In the top of a frame of S235 rails, a member must run across a corner and carry one of three mounting pads of a hanging robot. Take the inner corner between the two rails as zero. The member's centreline meets the long rail 407 mm from there and the cross rail 704 mm from there. Both rails are 160 mm square with edges rounded to 8 mm, and the member's top must be flush with theirs.

The pad is welded on top, square to the member, 462 mm along it from the long rail. It hangs the load 212 mm to the side of the centreline, away from the corner: 390 N of weight and up to 230 N from the robot's moves, which push 120 N sideways at the tool, 1.23 m below the pads; these are bolted 428 mm from the robot's axis. Twist here tilts the robot. Yearly need is 240; the room is damp.

The load hangs to one side, so this member is twisted as well as bent: 620 N × 0.212 m = 131 N·m of twist. That calls for a closed section. I take 160 × 160 × 4 mm S235 tube, flush with the rails above and below. Shear from the twist is 131,000 / (2 × 156² × 4) = 0.7 MPa. An open channel of the same wall would be over a thousand times softer in twist.

The tube is sawn at both ends. Its centreline is 813 mm long and meets the long rail at 60° and the cross rail at 30°. The cuts are therefore 30° and 60° off square, and each end is welded all round. Its two sides lie flat on the rail; its top and bottom meet the rail's rounded edges, where the weld fills a groove about 1 mm open at its root. The long side comes to about 998 mm and the short side to 629 mm.

A 6 mm hole in one side vents the tube during welding. It is painted with the frame. Left open, the hole would let in the damp, which would rust the bare inside, so I close it with a 6 mm plastic plug, pressed in after painting.

The part in OpenSCAD (millimetres):

```openscad
// Corner brace: x runs along it from the long rail to the cross rail, y toward the corner, z up. The origin is on its centreline, under the middle of the pad's width.

$fn = 96;
eps = 0.01;

function polar(r, angle) = [r * cos(angle), r * sin(angle)];

FRAME_L = 1780;
FRAME_W = 1600;
TUBE = 160;
TUBE_WALL = 4;
TUBE_R = 8;
VENT_D = 6;
LONG_RAIL_L = FRAME_L - 2 * TUBE;
CROSS_RAIL_L = FRAME_W - 2 * TUBE;
ROBOT_Y = -80;
BRACE_R = 640;
BRACE_ANGLE = 30;
BRACE_FROM = (ROBOT_Y + polar(BRACE_R, BRACE_ANGLE)[1] - CROSS_RAIL_L / 2) / cos(BRACE_ANGLE);
BRACE_TO = (LONG_RAIL_L / 2 - polar(BRACE_R, BRACE_ANGLE)[0]) / sin(BRACE_ANGLE);

// A hole down from the origin.
module drilled(d, depth) {
    translate([0, 0, -depth])
        cylinder(d = d, h = depth + eps);
}

module rounded_square(size, radius) {
    offset(r = radius)
        square(size - 2 * radius, center = true);
}

module box_section(size, wall, radius) {
    difference() {
        rounded_square(size, radius);
        rounded_square(size - 2 * wall, radius - wall);
    }
}

// The brace's outline from above, mitred to both rails and wider than the tube.
module mitres() {
    polygon([
        [BRACE_FROM - TUBE * tan(BRACE_ANGLE), -TUBE],
        [BRACE_TO + TUBE / tan(BRACE_ANGLE), -TUBE],
        [BRACE_TO - TUBE / tan(BRACE_ANGLE), TUBE],
        [BRACE_FROM + TUBE * tan(BRACE_ANGLE), TUBE]
    ]);
}

module brace() {
    difference() {
        intersection() {
            rotate([90, 0, 90])
                linear_extrude(height = 2 * BRACE_R, center = true)
                    box_section(TUBE, TUBE_WALL, TUBE_R);
            linear_extrude(height = 2 * TUBE, center = true)
                mitres();
        }
        translate([0, TUBE / 2, 0])
            rotate([-90, 0, 0])
                drilled(VENT_D, 2 * TUBE_WALL);  // plugged after painting
    }
}

brace();
```
